- Sets a disconnector's fixed contact at its height above an insulating post.
- Datum: the post's top face, flat over 83 mm diameter, with four M8 threads in a 44 mm square.
- A cast contact bracket sits 25 mm above that face. Its four M8 screws pass through this part into the post.
- Short circuit: 1.6 kN sideways, 42 mm above the post's face, so 67 Nm.
- The part is live at 12 kV but lies outside the current path.
- Dry room, no motion.
- Needed: 6,000 a year.

At 6,000 a year a plain 25 mm spacer is worth a pressure die, which also forms the screw holes. The material is aluminium A380.

It is 82 mm across at the base, just inside the post's flat top, so the screws clamp on as wide a footing as there is. The 67 Nm then adds only 67 / (2 x 0.044) = 760 N to each of two screws.

A solid disc would be slow to freeze and prone to pores. The middle is therefore cored right through, leaving a rim 3 mm thick, with metal around each screw hole. Two notches cut in from the rim between the screws, to 54 mm across, and take out more metal.

All walls have 2 degrees of draft. Outside and core taper the same way, so the rim keeps its thickness over the height. The screw holes start at 10.5 mm and end at 8.75 mm, which still passes an M8 without drilling.

The model, in FreeCAD:

```python
"""Contact spacer."""

from math import asin, atan2, cos, degrees, pi, radians, sin, sqrt, tan
import FreeCAD as App
import Part
from FreeCAD import Vector

DIE_DRAFT = 2
SPACER_D, SPACER_H, SPACER_WALL, SPACER_FLATS, SCREW_SQUARE, CORED_HOLE = 82, 25, 3, 54, 44, 10.5
NOTCHES = ((25, 12), (24, 16))  # half widths at mouth and floor

O, X, Z = Vector(0, 0, 0), Vector(1, 0, 0), Vector(0, 0, 1)
UP = Z * SPACER_H
draft = SPACER_H * tan(radians(DIE_DRAFT))


def prism(points, direction):
    return Part.Face(Part.makePolygon(points + points[:1])).extrude(direction)


def draft_wedge(start, along, normal):
    return prism([start, start + UP, start + UP + normal * draft], along)


def draft_corner(apex, start, angle):
    return Part.makeCone(0, draft, SPACER_H, apex, Z, angle).rotated(apex, Z, start)


# the seam of the cone lies in a notch
spacer = Part.makeCone(SPACER_D / 2, SPACER_D / 2 - draft, SPACER_H).rotated(O, Z, 90)
for k, (mouth, floor) in enumerate(NOTCHES):
    rim = sqrt(SPACER_D ** 2 / 4 - mouth ** 2)
    right = Vector(floor, SPACER_FLATS / 2, 0)
    left = Vector(-floor, SPACER_FLATS / 2, 0)
    side = (Vector(mouth, rim, 0) - right) * 3  # runs out well past the rim
    angle = atan2(side.y, side.x)
    end = right + side

    block = prism([right, end, Vector(-end.x, end.y, 0), left], UP)
    floor_wedge = draft_wedge(left, right - left, Vector(0, -1, 0))
    side_wedge = draft_wedge(right, side, Vector(sin(angle), -cos(angle), 0))
    # the draft rounds the floor corners towards the top
    notch = block.multiFuse([floor_wedge, side_wedge, side_wedge.mirror(O, X),
                             draft_corner(right, -90, degrees(angle)),
                             draft_corner(left, -90 - degrees(angle), degrees(angle))]).removeSplitter()
    spacer = spacer.cut(notch.rotated(O, Z, 180 * k))


def core_profile(inset, z):
    outer = SPACER_D / 2 - SPACER_WALL - inset
    inner = SPACER_FLATS / 2 - SPACER_WALL - inset
    half = (SCREW_SQUARE - CORED_HOLE - 2 * SPACER_WALL) / 2 - inset
    r_out, r_in = 2 - inset, 2 + inset  # fillets
    y_out, y_in = half - r_out, half + r_in
    a, b = asin(y_out / (outer - r_out)), asin(y_in / (inner + r_in))
    x_out, x_in = (outer - r_out) * cos(a), (inner + r_in) * cos(b)
    edges = []
    for s in (1, -1):
        def arc(x, y, r, start, end):
            points = [Vector(s * (x + r * cos(t)), s * (y + r * sin(t)), z)
                      for t in (start, (start + end) / 2, end)]
            return Part.Arc(*points).toShape()

        def line(x1, x2):
            return Part.LineSegment(Vector(s * x1, s * half, z), Vector(s * x2, s * half, z)).toShape()

        edges += [
            arc(0, 0, outer, -a, a),
            arc(x_out, y_out, r_out, a, pi / 2),
            line(x_out, x_in),
            arc(x_in, y_in, r_in, -pi / 2, b - pi),
            arc(0, 0, inner, b, pi - b),
            arc(-x_in, y_in, r_in, -b, -pi / 2),
            line(-x_in, -x_out),
            arc(-x_out, y_out, r_out, pi / 2, pi - a),
        ]
    return Part.Wire(edges)


# cored out
core = Part.makeLoft([core_profile(0, 0), core_profile(draft, SPACER_H)], True, True)
spacer = spacer.cut(core)
for x in (-SCREW_SQUARE / 2, SCREW_SQUARE / 2):
    for y in (-SCREW_SQUARE / 2, SCREW_SQUARE / 2):
        spacer = spacer.cut(Part.makeCone(CORED_HOLE / 2, CORED_HOLE / 2 - draft, SPACER_H, Vector(x, y, 0)))

result = spacer
Part.show(result)
```
